A bait boat's deck and hull meet round the foot of its open hopper, and this seal keeps rain and splash out of the hull there. The hull has a groove whose centreline is a rectangle of 126.8 × 260.8 mm with 10 mm corner radii. The groove is 3.6 mm wide at its floor, between lips 3 mm high, and the lip on the wet side has a 7 mm gap at each of eight screws. A tongue on the deck, 1.6 mm wide, comes down into the groove and stops 2.3 mm above the floor. The screws stand up to 87 mm apart and hold in ABS, so they can't press hard. Shops open the boat for repairs and close it again, in frost or summer heat. We need 5,000 a year.

The seal has to fill a 2.3 mm gap with little force and spring back after the boat has been opened. I make it a round cord of 3 mm, so the tongue squeezes it by 0.7 mm, or 23%. A round section starts on a narrow line and needs less force than a flat strip of the same width, which suits screws 87 mm apart in plastic.

The squeezed rubber needs somewhere to go. The cord's section is 7.1 mm² and the groove offers 3.6 × 2.3 = 8.3 mm², so it never fills solid.

The material is silicone of 40 Shore A, soft and still elastic in frost. I have it compression moulded as an endless ring in its final shape, 126.8 × 260.8 mm on the centreline with 10 mm corners. There is no joint to leak, and it drops into the groove without being stretched round the corners.

The part in CadQuery (millimetres):

```python
"""Hopper gasket."""

import cadquery as cq

WALL = 2.0  # both shells
HOPPER_R = 5
HOPPER_MID = 34.5
HOPPER_FOOT = (53, 120)
CORD_D = 3
SCREW_OFF, CORD_OFF = 3.5, 4.9  # from the wall to the screws, and on to the cord
SCREW_INSET = WALL + SCREW_OFF
CORD_INSET = SCREW_INSET + CORD_OFF


def outline(x, y, radius):
    """A rounded outline, x and y from its middle to its sides."""
    return (
        cq.Workplane("XY", origin=(0, HOPPER_MID, 0))
        .moveTo(radius - x, -y)
        .lineTo(x - radius, -y)
        .tangentArcPoint((radius, radius))
        .lineTo(x, y - radius)
        .tangentArcPoint((-radius, radius))
        .lineTo(radius - x, y)
        .tangentArcPoint((-radius, -radius))
        .lineTo(-x, radius - y)
        .tangentArcPoint((radius, -radius))
        .close()
    )


def cord(foot, radius, more):
    """A ring of round cord along a rounded outline."""
    x, y = foot[0] + more, foot[1] + more
    return (
        cq.Workplane("YZ", origin=(radius - x, HOPPER_MID - y, 0))
        .circle(CORD_D / 2)
        .sweep(outline(x, y, radius))
    )


result = cord(HOPPER_FOOT, 2 * HOPPER_R, CORD_INSET)
```
